This gear turns a servo's horn and its position sensor together. From its wheel's underside, an 8-tooth pinion (module 0.3, 25°, shift +0.4) spans -0.3 to 2.55 and drives its 26 teeth at 5.1 mm centres. From below enters a 1.3 mm sensor shaft ending at 2.95, its last 1.4 mm flatted to 1.0; it must follow without play. A brass bush, bore 4.0, spans 3.05 to 4.25. Above 4.75 sits a horn with a 15-tooth spline, 3.9 over tips and 3.4 at the roots, 2.6 deep, held by a 1.7 x 4 screw whose head seats at 7.95. Fixed ribs from radius 2.55, lower edge at 2.55, face each other at ±110.8° from neutral and must stop it at ±90°. Posts limit its sweep to radius 4.45. Stall is 0.070 N m; the air may be damp. Make 100,000 a year.

Teeth, stop lug, journal and spline are one moulding in 30% glass-filled nylon, so no joint can slip between them.

The wheel is 2.4 mm thick for 0.070 / 0.0039 = 18 N. Its roots are estimated at 68 MPa, just over the 66 MPa I allow, so stall on 6 V needs testing.

The stop lug is 41.5° wide: 180° of travel plus that width fills the 221.5° between the ribs. It sits on the side that never meshes. A notch in its rim sinks the gate stub, since posts pass close by.

The socket's 1.31 mm round wall takes side load, and its flat is 0.04 mm tight, which removes play. The journal is 3.94 mm, with room to swell in damp. A ring-shaped pocket 1.5 mm deep thins the wheel's heavy centre. The screw's 1.45 mm pilot stops 0.5 mm above the socket.

The model, in CadQuery:

```python
"""Output gear."""

import math
import cadquery as cq

HIGH_SEAM = 14.4
TOWER_TOP = 21.9
COLLAR_TOP = 22.3
WALL = 1.0
LEAD_IN = 0.3
INSIDE_R = 0.25
LIP = 0.5
WELL_DEPTH = 0.5
DECK_TOP = HIGH_SEAM - LIP
WELL_FLOOR = DECK_TOP - WELL_DEPTH
ROOF = TOWER_TOP - WALL
SEAT_PLAY = 0.01
END_PLAY = 0.05
WHEEL_GAP = 0.3  # between wheels that overlap: their end play takes 0.2 of it at most, and their tilt 0.09
STAGES = ((0.2, 8, 41, 0.8), (0.2, 9, 42, 0.9), (0.25, 11, 29, 1.5), (0.3, 8, 26, 2.4))
TOOTH_FORMS = ((20, 0.45, -0.45), (22.5, 0.35, -0.35), (22.5, 0.5, -0.07), (25, 0.4, -0.4))  # pressure angle, shift of pinion and wheel
FLANK_DEPTHS = ((0.85, 0.75), (0.85, 0.75), (0.9, 0.75), (0.85, 0.7))  # in modules, for pinion and wheel; a full round root lies below
BACKLASH, ADDENDUM = 0.1, (0.9, 1.0)  # in modules; the addendum for pinion and wheel
PAD_HEIGHT = 0.2
FIRST_Z = WELL_FLOOR + PAD_HEIGHT + END_PLAY
WHEEL_Z = [FIRST_Z + sum(s[3] + WHEEL_GAP for s in STAGES[:k]) for k in range(4)]  # underside of each wheel
JOURNAL_D = 4.0
BUSH_LENGTH = 1.2
BUSH_SEAT = 1.1
JOURNAL_PLAY = 0.06  # on the diameter; damp and heat swell the nylon journal in its brass bush
BUSH_Z = ROOF + BUSH_SEAT - BUSH_LENGTH
THRUST_D = 4.7
CORING_RING = (3.0, 5.0, 1.5)
LUG_R = 4.3
LUG_ANGLE = 3 * 360 / STAGES[3][2]
GATE_NOTCH_WIDTH, GATE_NOTCH_DEPTH = 1.8, 0.5  # sinks the stub of the output gear's gate in the lug's rim, which sweeps past the screw posts
SPLINE_TEETH, SPLINE_D, SPLINE_ROOT, SPLINE_TOP, SPLINE_PLAY = 15, 3.9, 3.4, 25.1, 0.02  # the 15-tooth sub-micro servo spline, a push fit
HORN_ANGLE = -36
HORN_PILOT = 1.45
HORN_PILOT_DEPTH = 3.9
SHAFT_D = 1.3
SHAFT_FLAT = 1.0
SHAFT_TOP = 20.7
FLAT_LENGTH = 1.4  # only the tip is flatted: the shaft is full round where the output gear bends it
FLAT_BITE = 0.04  # the gear is this tight on the whole flat, so that the wiper follows without play


def polar(r, degrees):
    return r * math.cos(math.radians(degrees)), r * math.sin(math.radians(degrees))


def turned(points):
    """A solid of revolution about z, from its (r, z) profile."""
    return cq.Workplane("XZ").polyline(points).close().revolve(360, (0, 0, 0), (0, 1, 0))


def bore(d, depth, lead_in):
    """A cutter for a hole from z = 0 upward, with a lead-in at its mouth."""
    return turned([(0, 0), (d / 2 + lead_in / 2, 0), (d / 2, lead_in), (d / 2, depth), (0, depth)])


def shaft_flat():
    """What the flat takes from the potentiometer's shaft: from z = 0 upward, with a 45 degree run-out below."""
    face = SHAFT_D / 2 - SHAFT_FLAT
    return (
        cq.Workplane("XZ")
        .polyline([(face, 0), (face, 2 * FLAT_LENGTH), (-SHAFT_D, 2 * FLAT_LENGTH), (-SHAFT_D, -SHAFT_D - face)])
        .close()
        .extrude(SHAFT_D, both=True)
    )


def tip_radius(stage, wheel):
    return STAGES[stage][0] * (STAGES[stage][1 + wheel] / 2 + ADDENDUM[wheel] + TOOTH_FORMS[stage][1 + wheel])


def teeth(stage, wheel):
    """The involute outline of a stage's wheel or pinion, with a tooth on +x. Each root is one arc, tangent to both flanks."""
    module, count = STAGES[stage][0], STAGES[stage][1 + wheel]
    alpha, shift = math.radians(TOOTH_FORMS[stage][0]), TOOTH_FORMS[stage][1 + wheel]
    pitch_r, step = module * count / 2, 360 / count
    base_r, foot_r, tip_r = pitch_r * math.cos(alpha), pitch_r - module * (FLANK_DEPTHS[stage][wheel] - shift), tip_radius(stage, wheel)
    thickness, start_r = math.pi / 2 + 2 * shift * math.tan(alpha) - BACKLASH / 2, max(base_r, foot_r)
    flank = []
    for k in range(5):
        r = start_r + (tip_r - start_r) * (k / 4) ** 1.5
        roll = math.acos(base_r / r)
        flank.append((r, math.degrees(thickness / count + math.tan(alpha) - alpha - math.tan(roll) + roll)))
    foot = flank[0][1]
    half_gap = math.radians(step / 2 - foot)
    bend = math.pi / 2 - half_gap - math.acos(base_r / start_r)  # between the flank and the chord of the root
    root_r = foot_r * (math.cos(half_gap) - math.sin(half_gap) * math.tan(bend / 2))

    outline = cq.Workplane("XY").moveTo(*polar(foot_r, -foot))
    for k in range(count):
        turn = k * step
        rising = [polar(r, turn - a) for r, a in flank]
        falling = [polar(r, turn + a) for r, a in flank[::-1]]
        if foot_r < base_r:  # radial below the base circle, clear of the wheel's tips
            outline = outline.lineTo(*rising[0])
        outline = (
            outline.spline(rising[1:], includeCurrent=True)
            .threePointArc(polar(tip_r, turn), falling[0])
            .spline(falling[1:], includeCurrent=True)
        )
        if foot_r < base_r:
            outline = outline.lineTo(*polar(foot_r, turn + foot))
        outline = outline.threePointArc(polar(root_r, turn + step / 2), polar(foot_r, turn + step - foot))
    return outline.close()


def serrations():
    """The output spline's section."""
    step = 360 / SPLINE_TEETH
    tooth = ((SPLINE_ROOT, -0.4), (SPLINE_D, -0.1), (SPLINE_D, 0.1), (SPLINE_ROOT, 0.4))
    return [polar(d / 2, (k + part) * step + HORN_ANGLE) for k in range(SPLINE_TEETH) for d, part in tooth]


foot = WHEEL_Z[3]
shoulder, depth, journal = BUSH_Z - END_PLAY - foot, SHAFT_TOP - foot, (JOURNAL_D - JOURNAL_PLAY) / 2
collar, top = COLLAR_TOP - foot, SPLINE_TOP - foot

# its round wall bears the side load, its flat wedges the shaft, whose tip seats on its floor
socket = bore(SHAFT_D + SEAT_PLAY, depth, LEAD_IN).cut(
    shaft_flat().translate((FLAT_BITE, 0, depth - FLAT_LENGTH + 2 * END_PLAY))
)

# the wheel, with a gap toward its pinion on -x
wheel = teeth(3, wheel=True).extrude(STAGES[3][3]).rotate((0, 0, 0), (0, 0, 1), 180 + 180 / STAGES[3][2])

hub = turned([
    (0, 0),
    (THRUST_D / 2, 0),
    (THRUST_D / 2, shoulder),
    (journal, shoulder),
    (journal, collar - LEAD_IN),
    ((SPLINE_D + SPLINE_PLAY) / 2, collar),  # leads the bush from the spline onto the journal
    (0, collar),
])

# stop lug, on a solid stretch of the rim that never meshes
lug = (
    cq.Workplane("XY")
    .lineTo(*polar(LUG_R, -LUG_ANGLE / 2))
    .threePointArc((LUG_R, 0), polar(LUG_R, LUG_ANGLE / 2))
    .close()
    .extrude(shoulder)
)

# gate notch, with 45 degree flanks
notch = (
    cq.Workplane("XY")
    .polyline([
        (LUG_R - GATE_NOTCH_DEPTH, -GATE_NOTCH_WIDTH / 2),
        (LUG_R + GATE_NOTCH_DEPTH, -GATE_NOTCH_WIDTH / 2 - 2 * GATE_NOTCH_DEPTH),
        (LUG_R + GATE_NOTCH_DEPTH, GATE_NOTCH_WIDTH / 2 + 2 * GATE_NOTCH_DEPTH),
        (LUG_R - GATE_NOTCH_DEPTH, GATE_NOTCH_WIDTH / 2),
    ])
    .close()
    .extrude(shoulder)
)

# lead-in on the spline's teeth
spline = (
    cq.Workplane("XY", origin=(0, 0, collar))
    .polyline(serrations())
    .close()
    .extrude(SPLINE_TOP - COLLAR_TOP)
    .cut(turned([
        (SPLINE_D / 2 - LEAD_IN, top),
        (SPLINE_D / 2 + LEAD_IN, top - 2 * LEAD_IN),
        (SPLINE_D / 2 + LEAD_IN, top),
    ]))
)

horn_pilot = bore(HORN_PILOT, HORN_PILOT_DEPTH, LEAD_IN).rotate((0, 0, 0), (1, 0, 0), 180).translate((0, 0, top))

# coring
coring = (
    cq.Workplane("XY")
    .circle(CORING_RING[1] / 2)
    .circle(CORING_RING[0] / 2)
    .extrude(CORING_RING[2])
    .faces(">Z")
    .edges()
    .fillet(INSIDE_R)
)

result = (
    wheel.union(hub)
    .union(lug)
    .cut(notch)
    .union(spline)
    .cut(horn_pilot)
    .cut(coring)
    .cut(socket)
)
```
